Four spray nozzles hang below a drone's rotors, each on a rod that also hides the last of its hose. The rod's upper end stands in a socket with a 16.2 mm bore, 30 mm deep, and is held there by a 3.2 mm blind rivet 8 mm above the socket's mouth, on the side toward the drone's centre. The lower end enters a clamp with a 16.1 mm bore, 16 mm deep. The two seats are 150 mm apart. A 6 mm hose arrives from the centre's side, sloping down at 27°, enters just below the socket, where its axis crosses the rod's wall 8.7 mm below the socket's mouth, and runs down to the nozzle. Nozzle and cap weigh about 40 g. The rod works in rotor wash and pesticide. 1,200 a year.

The hose has to run inside, so the rod is a tube: 16 x 1 mm in 6061-T6, sawn to 150 mm, drilled and anodised. Its 14 mm bore leaves the 6 mm hose room to bend and to be fed through. With only a light nozzle to carry, a 1 mm wall is ample.

Both holes go through one wall only, on the side toward the centre. The rivet hole is 3.3 mm. The hose hole is 8.5 mm: at 27° a 6 mm hose takes 6/cos 27° = 6.7 mm of height, plus 0.5 mm across the wall. Its centre is 8.7 mm below the socket, where the hose's axis crosses the wall, so 4.45 mm of tube remains between the hole and the socket's mouth. The hose's underside comes 8.7 + 7.2/2 = 12.3 mm below the socket, and the hole ends at 12.95 mm, which leaves about 0.6 mm of room. A hole centred 6.5 mm below the socket would end at 10.75 mm, and the hose would be forced up over the edge by 1.6 mm. The hole's edges, inside and out, are rounded by 0.3 mm before the tube is anodised, because the hose carries pesticide under pressure and rubs there as the drone shakes. The lower end is plain, so the nozzle clamp can be turned to aim the fan before it is tightened.

The model, in CadQuery:

```python
"""Drop rod."""

import cadquery as cq

RIVET_HOLE = 3.3
TUBE_WALL = 1
DROP_D = 16
DROP_L = 150
DROP_SOCKET_L = 38
DROP_SEAT = 8
DROP_RIVET = 8
HOSE_HOLE, HOSE_HOLE_DROP = 8.5, 8.7  # where the hose enters the drop rod, under the socket
HOSE_HOLE_EDGE = 0.3  # rounded, because the hose rubs there

DROP_BARE = DROP_L + DROP_SEAT - DROP_SOCKET_L  # from the rod's lower end to the socket
DROP_RIVET_Z = DROP_BARE + DROP_RIVET
DROP_HOLES = [(RIVET_HOLE, DROP_RIVET_Z), (HOSE_HOLE, DROP_BARE - HOSE_HOLE_DROP)]

piece = cq.Workplane("XY").circle(DROP_D / 2).circle(DROP_D / 2 - TUBE_WALL).extrude(DROP_L)
for hole, z in DROP_HOLES:
    piece = piece.cut(cq.Workplane("ZY", origin=(0, 0, z)).circle(hole / 2).extrude(DROP_D))

# the hose hole's edges, inside and out
piece = (
    piece.edges()
    .filter(
        lambda e: e.Length() > 2 * TUBE_WALL
        and abs(e.Center().z - (DROP_BARE - HOSE_HOLE_DROP)) < HOSE_HOLE
    )
    .fillet(HOSE_HOLE_EDGE)
)

result = piece
```
